The toy's middle is a dome of black polypropylene bead foam, and the customer wants a glossy, coloured skin on it. 50,000 are needed a year.

With the ground and the dome's axis as datum, the dome is part of a sphere of 200 mm radius whose top is at 117.5 mm. It runs through a 6 mm cove into a flat rim at height 71, which it would meet at radius 128.

Six vents go through the foam, at 30°, 90° and so on. At height 96 each is a rounded triangle from radius 66.3 to 126.2, with its narrow end inward, its sides spread 28° either way and corner radii of 14.2 at the tip and 10.7 at the wide end. Its walls open upward at 10°, and its top edge is rounded to a radius of 2.2 mm. Air from the electronics has to keep flowing through them, and their rough foam edges should not show from above.

The skin adds no strength, so keep it light. It must stay on in knocks, though common glues do not hold on this foam.

A light, glossy skin over a shallow dome is a job for vacuum forming. I use 0.3 mm PVC film over a raised tool and hold it on with double-sided tape, for which I leave 0.15 mm.

At each vent the film turns down into the foam and hides its edge. It goes 10 mm below the dome's surface, but never below the rim's height of 71. The dips keep the vent's 10° walls, so the film comes off the tool, and they stand about 0.8 mm clear of the foam, so that all six enter together. They also keep the skin from turning on the dome.

A router then cuts out each dip's floor, all but a lip that stiffens the edge, about 1 mm wide at the vent's wide end and 2 mm at its tip, and air passes through. It also trims the outside to 258 mm across, where the film runs out in the cove at the dome's foot.

CAD program (CadQuery, mm):

```python
"""Shell."""

import math
import cadquery as cq

ARMS = 6
ARM_STEP = 360 / ARMS
BOOM = 4
BOOM_Z = 39.5
BOOM_TOP = BOOM_Z + BOOM / 2
RING_TOP = 71
RING_EDGE = 3.5
RIM_IN = 140
DOME_TOP = 117.5
DOME_R = 200
DOME_Z = DOME_TOP - DOME_R
DOME_COVE = 6
VENT_Z = 96  # the level at which the vent's outline is given, 0.7 inside the foam's
VENT_TIP, VENT_END = 67, 125.5
VENT_TIP_R, VENT_CORNER_R, VENT_EDGE = 13.5, 10, 1.5
VENT_SPREAD = 28
VENT_DRAFT = 10
SHELL_R = 129
SHELL_T, SHELL_GLUE = 0.3, 0.15
SHELL_DIP, SHELL_FLOOR = 10, RING_TOP  # a vent's floor lies so far under the dome, and no lower than this
SHELL_LIP = 1


def tan(angle):
    return math.tan(math.radians(angle))


def polar(radius, angle):
    """The point at that radius and angle."""
    return radius * math.cos(math.radians(angle)), radius * math.sin(math.radians(angle))


def dome_z(radius, grow=0):
    return DOME_Z + math.sqrt((DOME_R + grow) ** 2 - radius**2)


def dome_foot(z, grow=0):
    """The dome's radius at that height."""
    return math.sqrt((DOME_R + grow) ** 2 - (z - DOME_Z) ** 2)


def dome(grow, radius):
    """The dome grown by so much, with its cove and the rim round it out to that radius."""
    # the cove's centre, and where the cove touches the dome
    cove_x, cove_z = dome_foot(RING_TOP + DOME_COVE, DOME_COVE), RING_TOP + DOME_COVE
    part_way = (DOME_R + grow) / (DOME_R + DOME_COVE)
    touch = (cove_x * part_way, DOME_Z + (cove_z - DOME_Z) * part_way)
    return (
        cq.Workplane("XZ")
        .moveTo(cove_x, RING_TOP + grow)
        .lineTo(radius, RING_TOP + grow)
        .lineTo(radius, BOOM_TOP + RING_EDGE)
        .lineTo(0, BOOM_TOP + RING_EDGE)
        .lineTo(0, DOME_TOP + grow)
        .radiusArc(touch, DOME_R + grow)
        .radiusArc((cove_x, RING_TOP + grow), -(DOME_COVE - grow))
        .close()
        .revolve(360, (0, 0, 0), (0, 1, 0))
    )


def vent_edges(part):
    """Where the six funnels meet the dome's outside."""
    crown = max(part.faces("%SPHERE").vals(), key=lambda f: f.BoundingBox().zmax)
    return [edge for wire in crown.innerWires() for edge in wire.Edges()]


def vent_stops(at_tip, at_end):
    """A vent's outline along +x, grown by so much at its tip and at its wide end: anticlockwise, each point with the radius of the arc from it (0 for a line)."""
    tip = cq.Vector(VENT_TIP + VENT_TIP_R, 0)
    side = cq.Vector(polar(1, VENT_SPREAD))
    start = tip + cq.Vector(polar(VENT_TIP_R - VENT_CORNER_R, VENT_SPREAD + 90))
    corner = start + side * (math.sqrt(start.dot(side) ** 2 + (VENT_END - VENT_CORNER_R) ** 2 - start.Length**2) - start.dot(side))
    tip_r, corner_r, span = VENT_TIP_R + at_tip, VENT_CORNER_R + at_end, corner - tip
    square = cq.Vector(polar(1, math.degrees(math.atan2(span.y, span.x) + math.acos((tip_r - corner_r) / span.Length))))
    a, b, c = corner + corner.normalized() * corner_r, corner + square * corner_r, tip + square * tip_r
    return [((a.x, -a.y), VENT_END + at_end), ((a.x, a.y), corner_r), ((b.x, b.y), 0), ((c.x, c.y), tip_r), ((c.x, -c.y), 0), ((b.x, -b.y), corner_r)]


def vent_plan(stops, z):
    plan = cq.Workplane("XY", origin=(0, 0, z)).moveTo(*stops[0][0])
    for (_, radius), (b, _) in zip(stops, stops[1:] + stops[:1]):
        plan = plan.radiusArc(b, -radius) if radius else plan.lineTo(*b)
    return plan.close()


def funnel_at(z):
    """How much wider a vent is at that level."""
    return (z - VENT_Z) * tan(VENT_DRAFT)


def vent(grow, floor):
    """A vent's funnel, from that level up through the dome."""
    plans = []
    for z in (floor, DOME_TOP):
        wider = grow + funnel_at(z)
        plans.append(vent_plan(vent_stops(wider, wider), z).val())
    return cq.Workplane(obj=cq.Solid.makeLoft(plans, True))


def at_vents(tool):
    """The tool, made along +x, at each of the vents."""
    return cq.Workplane("XY").polarArray(0, ARM_STEP / 2, 360, ARMS).eachpoint(tool.val())


def shell_form(grow, radius):
    """The dome with a sunk floor in each vent, grown by so much: the shell's inside or outside."""
    under = (
        cq.Workplane("XY", origin=(0, 0, DOME_Z))
        .sphere(DOME_R - SHELL_DIP + grow)
        .rotate((0, 0, 0), (0, 0, 1), 180)
    )
    dip = vent(-grow, SHELL_FLOOR + grow).cut(under)
    form = dome(grow, radius).cut(at_vents(dip))
    return form.newObject(vent_edges(form)).fillet(VENT_EDGE + grow)


def shell_opening():
    """What is routed out of each vent's floor: all but a narrow lip."""
    lip = SHELL_GLUE + SHELL_T + SHELL_LIP
    return vent_stops(funnel_at(dome_z(VENT_TIP + VENT_TIP_R, -SHELL_DIP)) - lip, funnel_at(SHELL_FLOOR) - lip)


opening = vent_plan(shell_opening(), BOOM_TOP).extrude(DOME_TOP)

shell = (
    shell_form(SHELL_GLUE + SHELL_T, RIM_IN - 1)
    .cut(shell_form(SHELL_GLUE, RIM_IN))
    .intersect(cq.Workplane("XY").circle(SHELL_R).extrude(2 * DOME_TOP))
    .cut(at_vents(opening))
)

result = shell
```
